Each pole of a 440 V breaker has a handle; a bar joins all three. Datum: the axle and the lever's centre line (0°), anticlockwise seen from the link side.

- Turns on a 2 mm pin, between bosses 10.3 mm apart, in a well of 5.8 mm radius.
- Swings 76°, plus 14° after a trip. The window's edges stop it 2.1 mm from the centre line.
- Moves a 1.2 mm wire link, 4.2 mm out at 137°. The link's leg ends 0.9 mm from mid-width.
- On the other side, a spring of 4.3 mm bore and 5.3 mm outside pushes 3.9 mm out at -18°.
- The bar's groove, 3.15 mm wide, covers 7.3 to 11.1 mm from the axle. Its catch window, 1.4 x 3.5 mm, is centred 9.05 mm out on the -90° side.
- When on, a 6.3 mm boss stands at 221° on the link side, its face 2.5 mm from the axle's centre. A 3.6 mm stem runs on from it through the other side.
- "Off" needs a mark.
- Thumb: 30 N at 12 mm, possibly on one handle.
- 3,000,000 a year; finger-safe.

A finger must not reach the works at any angle, so the lever grows from a drum that fills the window as it turns. The drum has a radius of 5.4 mm, 0.4 mm less than the well. Glass-filled, flame-retardant PA6 insulates the thumb and is stiff enough for the link.

- **Coring:** a solid drum would sink and warp. This one is a rim 1.1 mm thick, a 3.8 mm hub and a 1.6 mm web, moulded from both sides.
- **Open back:** rim and web are missing over 112°, where the 6.3 mm boss comes in.
- **Link and spring:** the link has a 1.3 mm blind hole in its own boss; the spring pushes on a 1.6 mm peg on the other side of the web.
- **Lever:** 4.2 mm thick, then a 3 mm tongue for the bar with a 0.4 mm barb. With 30 N on one handle the tongue's root sees 30 × 5/(10 × 3²/6) = 10 MPa.
- **Mark:** a field 0.2 mm deep on the drum shows above the lever when off. It runs out to both ends of the drum, 10 mm wide, with the drum's 0.6° draft. A field only 7.6 mm wide would leave 1.2 mm lands at its ends, which would stand about 0.15 mm proud and lock the drum in the mould.

CAD program (CadQuery, mm):

```python
"""Handle. The lever lies along +x. The drum is open at the back, where the 6.3 mm boss comes in."""

from math import cos, radians, sin
import cadquery as cq


def polar(radius, angle):
    return (radius * cos(radians(angle)), radius * sin(radians(angle)))


DRAFT = 0.6
PLAY = 0.1
SWING = 76
DRUM_R = 5.4
DRUM_IN = 4.3
DRUM_W = 10
LEVER_T = 4.2
TONGUE_T = 3
LEVER_L = 11
HANDLE_OFF, WEB_T = 180 + SWING / 2, 1.6
TIE_FROM = 7.3
BARB_AT = 8.4
BARB_L = 1.3
BARB_W = 3.2
BARB = 0.4
PIN_D = 2
HUB_R = 1.9
CRANK = 4.2
CRANK_ANGLE = -5
LINK_D = 1.2
CARRIER_Z = 0.9
PEG_D = 1.6
HANDLE_PEG = 200
PEG_R = 3.9


def journal(place, d, start, end):
    """A bore or stud that runs without draft."""
    return cq.Workplane("XY").workplane(offset=start).moveTo(*place).circle(d / 2).extrude(end - start)


def outline(*points):
    """A closed polygon, ready to extrude."""
    return cq.Workplane("XY").polyline(points).close()


crank, half = polar(CRANK, CRANK_ANGLE - HANDLE_OFF), DRUM_W / 2
opening = ((0, 0), polar(12, 145), polar(12, 257))

# web
handle = (
    cq.Workplane("XY")
    .circle(DRUM_R - 0.5)
    .extrude(WEB_T / 2, both=True)
    .cut(outline(*opening).extrude(WEB_T, both=True))
)

# drum and lever, narrowing from the middle toward both ends
tie = cq.Workplane("XY").center(TIE_FROM / 2, 0).rect(TIE_FROM, LEVER_T).extrude(half, taper=DRAFT)
tongue_profile = (
    cq.Sketch()
    .push([(LEVER_L / 2, 0)])
    .rect(LEVER_L, TONGUE_T)
    .reset()
    .vertices()
    .fillet(0.6)
)
tongue = cq.Workplane("XY").placeSketch(tongue_profile).extrude(half, taper=DRAFT)
drum = (
    cq.Workplane("XY")
    .circle(DRUM_R)
    .extrude(half, taper=DRAFT)
    .union(tie)
    .union(tongue)
    .cut(cq.Workplane("XY").circle(DRUM_IN).extrude(half, taper=-DRAFT))
    .cut(outline(*opening).extrude(half, taper=-DRAFT))
)
hub = cq.Workplane("XY").circle(HUB_R).extrude(half, taper=DRAFT)

for s, boss, d in ((1, crank, 2.8), (-1, polar(PEG_R, HANDLE_PEG - HANDLE_OFF), PEG_D)):
    side = drum.union(cq.Workplane("XY").moveTo(*boss).circle(d / 2).extrude(half, taper=DRAFT)).union(hub)
    if s < 0:
        side = side.mirror("XY")
    handle = handle.union(side)

handle = handle.cut(journal((0, 0), PIN_D + PLAY, -half, half))
handle = handle.cut(journal(crank, LINK_D + PLAY, CARRIER_Z - PLAY, half))

barb = outline(
    (BARB_AT, -1),
    (BARB_AT, -TONGUE_T / 2 - BARB),
    (BARB_AT + 0.3, -TONGUE_T / 2 - BARB),
    (BARB_AT + BARB_L, -1.4),
).extrude(BARB_W / 2, both=True)
handle = handle.union(barb)

# field for the position mark, run out to both ends with draft, so that the drum leaves the mould
field = (
    outline((0, 0), (0, -8), polar(8, -46))
    .extrude(half, taper=-DRAFT)
    .cut(cq.Workplane("XY").circle(DRUM_R - 0.2).extrude(half, taper=DRAFT))
)
handle = handle.cut(field).cut(field.mirror("XY"))

result = handle
```
